A syringe's plunger has to be joined to the carriage that drives it, on the other side of a plate. Design the pin between them: 720 a year, six per machine.

Distances are from the carriage's front face. The carriage is acetal, with an M5 thread 11.7 mm deep. From 7 to 11 mm stands the plate, with a slot 9 mm wide for the pin. The plunger's eye, 6 mm thick with a 4.2 mm hole, begins at 19; an M4 × 14 thumb screw holds it to the pin's end, so users can change syringes.

The plunger loads the eye's middle with 150 N, across the pin. A Ø4 inductive switch stands below the pin, its axis 2.8 mm from the carriage. At the lowest working position its face is 9.5 mm under the pin's axis. It must see metal at 1 mm, before the stop 1 mm further down. Acid can drip on the pin.

150 N at 22 mm bends the joint with 3.3 N m, far too much for an M5 stud in plastic alone. So a Ø16 flange bears on the carriage: its edge takes the push, and the stud sees only about 3.3 N m / 8 mm = 410 N of pull, or 36 MPa in its 3.8 mm relief groove.

The same flange is the switch's target. Its rim comes within 1.5 mm at the lowest working position and 0.5 mm at the stop, so the switch acts in between. At 5 mm thick it covers the switch's face and stays 2 mm clear of the plate.

Beyond it the pin is Ø8, with 0.5 mm on each side in the slot. Bending is highest next to the flange: 150 × 17 / 50 = 51 MPa. It ends at 19 mm with an M4 thread 9.5 deep; the thumb screw uses 8.

The pin is turned from 316 bar because of the acid. Two flats 7 mm across on the last 6 mm of the Ø8, in front of the plate, take a spanner; they leave 1.5 mm of wall round the M4 thread. A 2.5 mm cross hole in the flange would take a tommy bar. But it would break the rim in two places, and the thread decides where they stop: a pin that tightens with one over the switch would leave the middle 2.5 mm of its 4 mm face without metal, and the carriage might reach the stop unseen.

The part in CadQuery (millimetres):

```python
"""Pump pin. Reaches through the plate's slot to the plunger's eye; the flange spreads its 3.3 N m over the carriage's face."""

import cadquery as cq

THREAD = {2.5: 0.45, 3: 0.5, 4: 0.7, 5: 0.8, 6: 1, 8: 1.25}
SYRINGE_Y = -15
CARRIAGE_Y = 7
PIN_D, PIN_FLANGE, PIN_STUD, RELIEF = 8, 16, 11.5, 1.5
FLATS, FLATS_L = 7, 6  # across the flats, and their length


def turned(*points):
    """Revolves the outline (diameter, z) about Z."""
    outline = [(d / 2, z) for d, z in points]
    return cq.Workplane("XZ").polyline(outline).close().revolve(360, (0, 0, 0), (0, 1, 0))


def tap(m, depth):
    """A blind thread; the tap drill goes three pitches deeper."""
    core, end = m - THREAD[m], depth + 3 * THREAD[m]
    return turned((0, 0), (m, 0), (m, -depth), (core, -depth), (core, -end), (0, -end - 0.3 * core))


length = CARRIAGE_Y - SYRINGE_Y - 3
part = turned(
    (0, -PIN_STUD), (4, -PIN_STUD), (5, 0.5 - PIN_STUD), (5, -RELIEF), (3.8, -RELIEF), (3.8, 0),
    (PIN_FLANGE, 0), (PIN_FLANGE, 5), (PIN_D, 5),
    (PIN_D, length - 0.3), (PIN_D - 0.6, length), (0, length),
)
part = part.cut(tap(4, 9.5).translate((0, 0, length)))

# flats for a spanner; the flange stays whole for the switch
flats = (
    cq.Workplane("XY", origin=(0, 0, length))
    .pushPoints([(side * (FLATS + PIN_D) / 2, 0) for side in (-1, 1)])
    .rect(PIN_D, 2 * PIN_D)
    .extrude(-FLATS_L)
)

result = part.cut(flats)
```
